A 0.8 kg camera quadcopter needs a body that rings its four 90 mm propellers, takes knocks from any side and houses the electronics; 2,000 a year. From the floor under the rotors' middle (x forward, y left, z up, mm), the rotor axes are at (±52, ±65.4), tips at z 8.8 to 11.5; a stiff metal deck lies on top at z 28.5, with M2 screws at (38.2, ±17.8), (0, ±25) and (-57.5, ±14.8), and three 1.6 mm leads enter under each diagonal arm. A video unit 21 mm wide hangs on the centreline down to z 17.7, its cage standing at z 17 on M2 screws from below at (83, ±12.4); a tail board with its top at z 15.6 is screwed up at (-85, ±9.8), a satellite cover down at (-89.7, ±13), and a removable cover closes the belly at z 5, passing landing loads up at (0, ±58) and (-84, ±20.3), z 13.4. Inside the cover a crossbar, the latches' keeper, reaches y ±19.3 at x -37; its end screws and their nuts, at y ±16.8, reach up to z 15.

The deck carries the motors, so this part guides air, absorbs knocks and encloses. PA6 is tough, and at 2,000 a year one injection mould can form rings, bay and bosses together.

The throat radius is 46.3 mm, which leaves 1.3 mm round the propeller. The mould parts at the throat, z 10.5. The duct widens slightly both ways from there, so it releases without slides, and its mouth flares to 49 mm at z 17. The rings are hollow and open below, with walls of about 1.4 mm and 1.2 mm ribs, which keeps them light and avoids thick sections. The two shoulders beside the tail, if solid above z 15, would be up to 4 mm thick and would sink or hold voids. So the tail's hollow widens into them from below and leaves walls of about 1.5 mm, or up to 2.3 mm where they run into the ducts.

Between the ducts a hump rises to the deck. Six 6 mm bosses in it take brass inserts, as the deck may come off again. The nose well is up to 22.8 mm wide, so the hanging unit can move. Notches 5.6 mm wide let the leads in. Posts above the four landing points carry the load into the roof.

The model, in build123d:

```python
"""Duct body."""

import functools
from math import acos, asin, cos, degrees, hypot, radians, sin, tan
from build123d import *

MOTOR_X, MOTOR_Y = 52, 65.4
BELLY_Z = 5  # underside of ducts and cover
PLATE_Z = 28.5
ARM_ANGLE = 45
DRAFT, SHUT_OFF = 1, 4  # the second where a mould's halves shut on each other
WALL = 1.5
M2_CLEAR = 2.2
PILOT = 1.7  # for thread-forming screws of 2 mm
INSERT_D = 3
INSERT_HOLE_L = 5.5
THROAT_R, THROAT_Z = 46.3, 10.5  # the skirt ends and the mould parts at the throat
RING_R, RING_TOP, MOUTH_R, RIM_ROUND = 51.8, 17, 49, 0.8
DUCT_WALL_R, DUCT_WALL_Z, CROWN_WALL_R, CEILING_Z = 47.8, 12, 48.9, 15
HUMP_WALL_R, HUMP_ROUND = 46.9, 2.2
WAIST_R = 50
FRONT_WEB_R, FRONT_WEB_ANGLE, FRONT_WEB_Y = 18, 35, 18
REAR_WEB_R, REAR_WEB_ANGLE, REAR_WEB_Y = 14, 40, 16.5
FRONT_SKIRT_Y, REAR_SKIRT_Y = 44, 38
RAMP = [(30.5, PLATE_Z), (45, 19.6), (68, 12.5)]  # y, z of the side ramps
HORN_X, HORN_LEAN = 42.5, 23
TAIL_PLAN = [(-50, 19.6), (-79, 16.9), (-105, 15.3)]
TAIL_BREAK_X, TAIL_END_X, TAIL_SLOPE = -88.5, -103.5, 15
TAIL_UNDERCUT = [(-102.4, 21), (-100.2, 21), (-93, BELLY_Z)]
TAIL_ROOM_X = -101
SHOULDER_X, SHOULDER_Y, SHOULDER_Z = -88, 18.7, 21
TROUGH = [(29, 11.4), (72, 11.4), (76, 8), (92.6, 8)]
CHIN = [(91.9, 16.5, RING_TOP), (99.4, 5.8, RING_TOP), (100, 5.8, 16), (98.8, 10.4, 13), (92.6, 17.6, THROAT_Z), (95.6, 7.6, BELLY_Z), (92, 16.5, BELLY_Z)]
CHIN_ROOM_X = 92.2  # the chin's pocket widens from here, a wall ahead of the hollow round each nose foot
CHIN_ROOM = [(CHIN_ROOM_X, 7.5, 6.5), (94.4, 7, 6.5), (97.2, 7.4, 13), (98.2, 5, 16), (98.3, 5.1, 18), (94, 11.4, 18), (93.9, 11, 12), (CHIN_ROOM_X, 7.9, 18)]
NOSE_WINDOW_X, NOSE_WINDOW = 46, (30, 14)
NOSE_GRILLE_X, NOSE_SLOT, NOSE_SLOT_PITCH = 82.5, (19, 1.4), 2.5
BAY_MOUTH = [(29.5, 11.4), (22.5, 21.5), (18, 25.5), (4.5, 25.5), (3.5, 21.5), (-3.5, 21.5), (-4.5, 25.5), (-18, 25.5), (-27.5, 21.5), (-40, 15.2), (-53.5, 15.2), (-53.5, 11), (-61.5, 11), (-63, 14.4), (-77, 14.4)]
LEAD_NOTCH_W, LEAD_NOTCH_Z = 5.6, 26
RIB_T, SPINE_FROM_Y, CROSS_RIB_YS, NOSE_RIB = 1.2, 62, (66, 97), (55, 15)
BOSS_D, SMALL_BOSS_D = 6, 4.6
POST_D = 3.4  # takes the landing load off each foot
GPS_LEAD_X, GPS_LEAD_D = -82, 6
TRIANGLE, TRIANGLE_T = [(0, 84.8), (7.6, 98.6), (-7.6, 98.6)], 1
RAIL_Y = 25
RAIL_FRONT_X = 0
CAGE_SCREW, NOSE_FOOT = (38.2, 17.8), (83, 12.4)
TAIL_SCREW = (-57.5, 14.8)
GPS_SCREW = (-89.7, 13)
BOARD_SCREW = (-85, 9.8)
SIDE_FOOT = (0, 58)
REAR_FOOT = (-84, 20.3)
FUNCTION_Z = 14
BOARD_T = 1.6
COVER_T = 1.5
COVER_TOP = BELLY_Z + COVER_T
FOOT_BOSS_TOP = 12
LATCH_X = -37
OVERTRAVEL = 0.4
COVER_PAD_GAP = 1.4
KEEPER_SCREW_Y = 16.8
KEEPER_ROOM, KEEPER_ROOM_TOP = (10, 8), 16  # in the rear ducts' walls, for the keeper's ends and their nuts
MOTORS = [(MOTOR_X, MOTOR_Y), (MOTOR_X, -MOTOR_Y), (-MOTOR_X, -MOTOR_Y), (-MOTOR_X, MOTOR_Y)]
UP = (Align.CENTER, Align.CENTER, Align.MIN)


def pair(point):
    """A point and its image on the right side."""
    return [tuple(point), (point[0], -point[1], *point[2:])]


def both_sides(points):
    """A closed outline, or a set of corners, from its left half."""
    return [*points, *(pair(p)[1] for p in reversed(points) if p[1])]


def across(points):
    """A closed outline that is symmetric about its upright axis."""
    return [*points, *((-a, b) for a, b in reversed(points))]


def polar(centre, radius, angle):
    return (centre[0] + radius * cos(radians(angle)), centre[1] + radius * sin(radians(angle)))


def shape(points, radius=0, plane=Plane.XY):
    """A face through these corners, all rounded by radius."""
    turning = sum(a[0] * b[1] - b[0] * a[1] for a, b in zip(points, [*points[1:], points[0]]))
    corners = [Vector(p) for p in (points if turning > 0 else points[::-1])]
    if not radius:
        return plane * Face(Wire.make_polygon(corners))
    rounds = []
    for before, corner, after in zip([corners[-1], *corners], corners, [*corners[1:], corners[0]]):
        u, v = (before - corner).normalized(), (after - corner).normalized()
        half = radians(u.get_angle(v)) / 2
        r = min(radius, 0.48 * tan(half) * min((before - corner).length, (after - corner).length))
        rounds.append((corner + u * (r / tan(half)), corner + (u + v).normalized() * (r / sin(half) - r), corner + v * (r / tan(half))))
    edges = [e for a, b in zip(rounds, [*rounds[1:], rounds[0]]) for e in (Edge.make_three_point_arc(*a), Edge.make_line(a[2], b[0]))]
    return plane * Face(Wire(edges))


def level(z):
    return Plane.XY.offset(z)


def slot(length, width, at=(0, 0), angle=0):
    with BuildSketch() as outline:
        with Locations(at):
            SlotOverall(length, width, rotation=angle)
    return outline.face()


def arc(centre, radius, start, end):
    return Edge.make_three_point_arc(*(polar(centre, radius, a) for a in (start, (start + end) / 2, end)))


def faceted(corners):
    """The convex solid round these corners."""
    with BuildPart() as solid:
        ConvexPolyhedron([tuple(c) for c in corners])
    return solid.part


def drafted(face, height, draft=DRAFT):
    """A level face drawn up, or down if height is negative, narrowing as it goes."""
    solid = Solid.extrude_taper(face if face.normal_at().Z > 0 else -face, (0, 0, abs(height)), draft)
    return solid if height > 0 else solid.mirror(level(face.center().Z))


def hanging_boss(diameter, top, bottom):
    return Solid.make_cone(diameter / 2 - (top - bottom) * tan(radians(DRAFT)), diameter / 2, top - bottom, level(bottom))


def turned(points):
    """A solid of revolution about z through (radius, z) corners."""
    return Solid.revolve(shape(points, plane=Plane.XZ), 360, Axis.Z)


WAIST_ANGLE = degrees(acos(MOTOR_X / (RING_R + WAIST_R)))
WAIST_CENTRE = (0, MOTOR_Y + (RING_R + WAIST_R) * sin(radians(WAIST_ANGLE)))


def flank(inset, start, end):
    """The arcs round both left rings and the waist, from an angle on the front ring to one on the rear ring."""
    return [
        arc(MOTORS[0], RING_R - inset, start, 180 - WAIST_ANGLE),
        arc(WAIST_CENTRE, WAIST_R + inset, -WAIST_ANGLE, WAIST_ANGLE - 180),
        arc(MOTORS[3], RING_R - inset, WAIST_ANGLE, end),
    ]


def plan(inset, z):
    """The body's outline from above."""
    front = polar(MOTORS[0], RING_R + FRONT_WEB_R, -FRONT_WEB_ANGLE)
    rear = polar(MOTORS[3], RING_R + REAR_WEB_R, 180 + REAR_WEB_ANGLE)
    front_r, rear_r = FRONT_WEB_R + inset, REAR_WEB_R + inset
    left = [
        arc(front, front_r, 180 + degrees(asin((front[1] - FRONT_WEB_Y) / FRONT_WEB_R)), 180 - FRONT_WEB_ANGLE),
        *flank(inset, -FRONT_WEB_ANGLE, 180 + REAR_WEB_ANGLE),
        arc(rear, rear_r, REAR_WEB_ANGLE, -degrees(asin((rear[1] - REAR_WEB_Y) / REAR_WEB_R))),
    ]
    ends = [Edge.make_line(*pair(tuple(p))) for p in (left[0] @ 0, left[-1] @ 1)]
    return level(z) * Face(Wire([*left, *ends, *(e.mirror(Plane.XZ) for e in left)]))


def tail_top(x):
    return PLATE_Z + (x - TAIL_BREAK_X) * tan(radians(TAIL_SLOPE))


def hump_plan(inset, z):
    reach = RAMP[-1][0] - 1
    half = [(MOTOR_X, reach), (TAIL_PLAN[0][0], reach), *((x, y - inset) for x, y in TAIL_PLAN)]
    return shape(both_sides(half), plane=level(z))


def hump_side(inset, rear):
    """The hump in side view, drawn across the whole body."""
    lean = tan(radians(HORN_LEAN))
    corners = [(HORN_X - inset + PLATE_Z * lean, 0), (HORN_X - inset + inset * lean, PLATE_Z - inset), (TAIL_BREAK_X, PLATE_Z - inset), *rear]
    return Solid.extrude(shape(corners, plane=Plane.XZ.offset(-100)), (0, -200, 0))


def hump_ramps(drop):
    face = shape(across([(RAMP[-1][0], 0), *((y, z - drop) for y, z in reversed(RAMP))]))
    for (y, _), radius in zip(RAMP, (4, 30)):
        face = face.fillet_2d(radius, [v for v in face.vertices() if abs(abs(v.X) - y) < 1e-6])
    return Solid.extrude(Plane.YZ.offset(-120) * face, (240, 0, 0))


def duct_throat():
    """Widens a little both ways from the throat."""
    return turned([(0, 0), (THROAT_R + 0.2, 0), (THROAT_R, THROAT_Z), (HUMP_WALL_R, PLATE_Z + 1), (0, PLATE_Z + 1)])


def duct_wall():
    return turned([(0, 0), (DUCT_WALL_R - 0.15, 0), (DUCT_WALL_R, DUCT_WALL_Z), (CROWN_WALL_R, CEILING_Z - 0.2), (CROWN_WALL_R + 0.2, PLATE_Z + 1), (0, PLATE_Z + 1)])


def keeper_room():
    """Beside the left end of the latches' keeper, the duct's wall stays thin up to above the nut."""
    height = KEEPER_ROOM_TOP - DUCT_WALL_Z
    with BuildPart() as part:
        with BuildSketch(level(DUCT_WALL_Z)):
            with Locations((LATCH_X, KEEPER_SCREW_Y)):
                Rectangle(*KEEPER_ROOM)
            with Locations(MOTORS[3]):
                Circle(DUCT_WALL_R, mode=Mode.SUBTRACT)
        extrude(amount=height, taper=DRAFT)
    return part.part


@functools.cache
def hump():
    """Rises between the rings to the top plate and runs out into the tail."""
    with BuildPart() as part:
        add(drafted(hump_plan(0, THROAT_Z), PLATE_Z))
        add(hump_ramps(-0.01), mode=Mode.INTERSECT)
        with Locations(*MOTORS):
            add(duct_throat(), mode=Mode.SUBTRACT)
        on_duct = lambda p: abs(hypot(abs(p.X) - MOTOR_X, abs(p.Y) - MOTOR_Y) - THROAT_R) < 1
        fillet([e for e in part.edges() if on_duct(e @ 0.5) and (e @ 0.5).Z > 13 and abs((e % 0.5).Z) < 0.8], HUMP_ROUND)
        add(hump_side(0, [(TAIL_END_X, tail_top(TAIL_END_X)), *TAIL_UNDERCUT, (TAIL_UNDERCUT[-1][0], 0)]), mode=Mode.INTERSECT)
    return part.part


def along_arm(motor, along, sideways=0):
    """A place measured from a motor's axis, outward along its arm and across it."""
    turn = radians(ARM_ANGLE)
    x, y = along * cos(turn) - sideways * sin(turn), along * sin(turn) + sideways * cos(turn)
    return (motor[0] + x * motor[0] / MOTOR_X, motor[1] + y * motor[1] / MOTOR_Y)


def trough(grow, floor):
    """The well in the nose in which the transmitter hangs; it widens upward, and its open end leans back into the bay."""
    half = [(x, y + grow) for x, y in [(0, TROUGH[0][1]), *TROUGH[1:]]]
    well = drafted(shape(both_sides(half), plane=level(PLATE_Z + 0.5)), floor - PLATE_Z - 0.5, 0.6)
    end = Plane((TROUGH[0][0], 0, COVER_TOP), z_dir=(cos(radians(SHUT_OFF)), 0, sin(radians(SHUT_OFF))))
    return well.split(end)


def shoulders(inset):
    """Both shoulders beside the tail, as one block across it; with inset, the room under them."""
    face = shape(across([(SHOULDER_Y + 0.3 - inset, RING_TOP - 5), (SHOULDER_Y - inset, SHOULDER_Z - inset)]))
    face = face.fillet_2d(2.4 - inset, face.vertices().group_by(Axis.Y)[-1])
    return Solid.extrude(Pos(SHOULDER_X - 2.5 + inset) * Rot(0, 8, 0) * (Plane.YZ * face), (32, 0, -1))


@functools.cache
def body_skin():
    with BuildPart() as part:
        add(drafted(plan(0, THROAT_Z), RING_TOP - THROAT_Z))
        fillet([e for e in part.edges().group_by(Axis.Z)[-1] if e.geom_type == GeomType.CIRCLE], RIM_ROUND)
        with BuildSketch(Plane.XZ) as mouth:
            with BuildLine():
                Polyline((MOUTH_R, RING_TOP), (MOUTH_R + 1, RING_TOP + 0.5), (0, RING_TOP + 0.5), (0, THROAT_Z + 0.5), (THROAT_R - 0.1, THROAT_Z + 0.5))
                RadiusArc((THROAT_R - 0.1, THROAT_Z + 0.5), (MOUTH_R, RING_TOP), 9)
            make_face()
        flare = revolve(mouth.sketch, Axis.Z, mode=Mode.PRIVATE)
        with Locations(*MOTORS):
            add(flare, mode=Mode.SUBTRACT)
        # the skirt reaches the belly beside nose and tail
        skirt = drafted(plan(0, THROAT_Z), BELLY_Z - THROAT_Z)
        for x, y in ((85, FRONT_SKIRT_Y), (-80, REAR_SKIRT_Y)):
            add(skirt & faceted([(x + dx, side * (y + dy), z) for dx in (-20, 20) for side in (1, -1) for dy, z in ((0, BELLY_Z - 1), (3, THROAT_Z + 1))]))
        keel = drafted(hump_plan(0, THROAT_Z), BELLY_Z - THROAT_Z)
        add(keel & hump_side(0, [(TAIL_END_X, tail_top(TAIL_END_X)), *TAIL_UNDERCUT, (TAIL_UNDERCUT[-1][0], 0)]))
        with Locations((0, 0, BELLY_Z)):
            Box(100, 2 * RAMP[0][0], THROAT_Z - BELLY_Z, align=UP)
            with Locations((60, 0)):
                Box(60, 2 * FRONT_WEB_Y + 12, THROAT_Z - BELLY_Z, align=UP)
        with Locations(*MOTORS):
            add(duct_wall() & Solid.make_cylinder(RING_R, THROAT_Z - BELLY_Z, level(BELLY_Z)))
        add(hump())
        add(faceted(both_sides(CHIN)))
        add(shoulders(0))
        with Locations(*MOTORS):
            add(duct_throat(), mode=Mode.SUBTRACT)
    return part.part


@functools.cache
def body_room():
    """What is cored out from below, with ribs and bosses left standing."""
    with BuildPart() as part:
        add(drafted(plan(WALL - 0.3, 0), CEILING_Z))
        inner = drafted(hump_plan(WALL - 0.2, 0), PLATE_Z) & hump_ramps(WALL + 0.2)
        add(inner & hump_side(WALL + 0.2, [(TAIL_ROOM_X + 0.1, tail_top(TAIL_ROOM_X) - WALL), (TAIL_ROOM_X - 0.3, 0)]))
        add(shoulders(WALL))  # solid, they would sink
        add(Solid.extrude(shape(both_sides(BAY_MOUTH), plane=level(PLATE_Z - 3)), (0, 0, 3)))
        with Locations(*MOTORS):
            add(duct_wall(), mode=Mode.SUBTRACT)
        add([keeper_room(), keeper_room().mirror(Plane.XZ)])
        add(trough(WALL, -1), mode=Mode.SUBTRACT)
        for side in (1, -1):
            with BuildSketch(level(CEILING_Z + 1)) as ribs:
                with Locations((0, side * (SPINE_FROM_Y + CROSS_RIB_YS[1]) / 2)):
                    Rectangle(RIB_T, CROSS_RIB_YS[1] - SPINE_FROM_Y)
                for y, length in zip(CROSS_RIB_YS, (10, 35)):
                    with Locations((0, side * y)):
                        Rectangle(length, RIB_T)
            add(drafted(ribs.sketch.face(), COVER_TOP + OVERTRAVEL - CEILING_Z - 1, 0.6), mode=Mode.SUBTRACT)
            with BuildSketch(level(CEILING_Z + 1)) as rib:
                with Locations((NOSE_RIB[0], side * NOSE_RIB[1])):
                    Rectangle(RIB_T, 7)
            add(drafted(rib.sketch.face(), BELLY_Z - CEILING_Z - 2, 0.6), mode=Mode.SUBTRACT)
        with Locations(*COVER_FEET):
            add(hanging_boss(POST_D, CEILING_Z + 1, FOOT_BOSS_TOP + COVER_PAD_GAP), mode=Mode.SUBTRACT)
        with Locations(*INSERT_PLACES):
            add(hanging_boss(BOSS_D, PLATE_Z, PLATE_Z - INSERT_HOLE_L - 1.2), mode=Mode.SUBTRACT)
        with Locations(*pair(GPS_SCREW)):
            add(hanging_boss(SMALL_BOSS_D, PLATE_Z - 1, PLATE_Z - 7.5), mode=Mode.SUBTRACT)
        with Locations(*pair(BOARD_SCREW)):
            add(hanging_boss(SMALL_BOSS_D, PLATE_Z - 1, FUNCTION_Z + BOARD_T), mode=Mode.SUBTRACT)
        with Locations(*pair(NOSE_FOOT)):
            add(hanging_boss(BOSS_D + 0.8, CEILING_Z + 1, BELLY_Z), mode=Mode.SUBTRACT)
    return part.part


@functools.cache
def body_pockets():
    """What is sunk in from above."""
    pockets = [trough(0, COVER_TOP), faceted(both_sides(CHIN_ROOM))]
    pockets.append(Solid.extrude(shape(both_sides([(NOSE_WINDOW_X - NOSE_WINDOW[0] / 2, NOSE_WINDOW[1] / 2), (NOSE_WINDOW_X + NOSE_WINDOW[0] / 2, NOSE_WINDOW[1] / 2)]), 2.5, level(BELLY_Z)), (0, 0, 2)))
    for k in range(-2, 3):
        pockets.append(Solid.extrude(level(BELLY_Z) * slot(*NOSE_SLOT, (NOSE_GRILLE_X, k * NOSE_SLOT_PITCH)), (0, 0, 2)))
    for turn in (0, 180):
        pockets.append(Solid.extrude(Rot(0, 0, turn) * shape(TRIANGLE, 1, level(RING_TOP - TRIANGLE_T)), (0, 0, 2)))
    for motor in MOTORS:
        corners = [along_arm(motor, a, side * LEAD_NOTCH_W / 2) for a, side in ((-44, 1), (-66, 1), (-66, -1), (-44, -1))]
        pockets.append(drafted(shape(corners, plane=level(LEAD_NOTCH_Z)), 4, -SHUT_OFF))
    pockets += [Solid.make_cylinder(INSERT_D / 2, INSERT_HOLE_L, Plane((*p, PLATE_Z - INSERT_HOLE_L))) for p in INSERT_PLACES]
    pockets += [Solid.make_cylinder(PILOT / 2, 6, Plane((*p, PLATE_Z - 6))) for p in pair(GPS_SCREW)]
    pockets += [Pos(*p) * hanging_boss(M2_CLEAR + 0.4, RING_TOP, BELLY_Z) for p in pair(NOSE_FOOT)]
    pockets.append(Solid.make_cylinder(GPS_LEAD_D / 2, 2.5, Plane((GPS_LEAD_X, 0, PLATE_Z - 2.5))))
    return pockets


def board_pilots():
    return [Solid.make_cylinder(PILOT / 2, 5.5, Plane((*p, FUNCTION_Z + BOARD_T))) for p in pair(BOARD_SCREW)]


INSERT_PLACES = [*pair(CAGE_SCREW), *pair((RAIL_FRONT_X, RAIL_Y)), *pair(TAIL_SCREW)]


@functools.cache
def make_duct_body():
    with BuildPart() as part:
        add(body_skin())
        add(body_room(), mode=Mode.SUBTRACT)
        add(body_pockets(), mode=Mode.SUBTRACT)
        add(board_pilots(), mode=Mode.SUBTRACT)
    return part.part


COVER_FEET = [*pair(SIDE_FOOT), *pair(REAR_FOOT)]

result = make_duct_body()
```
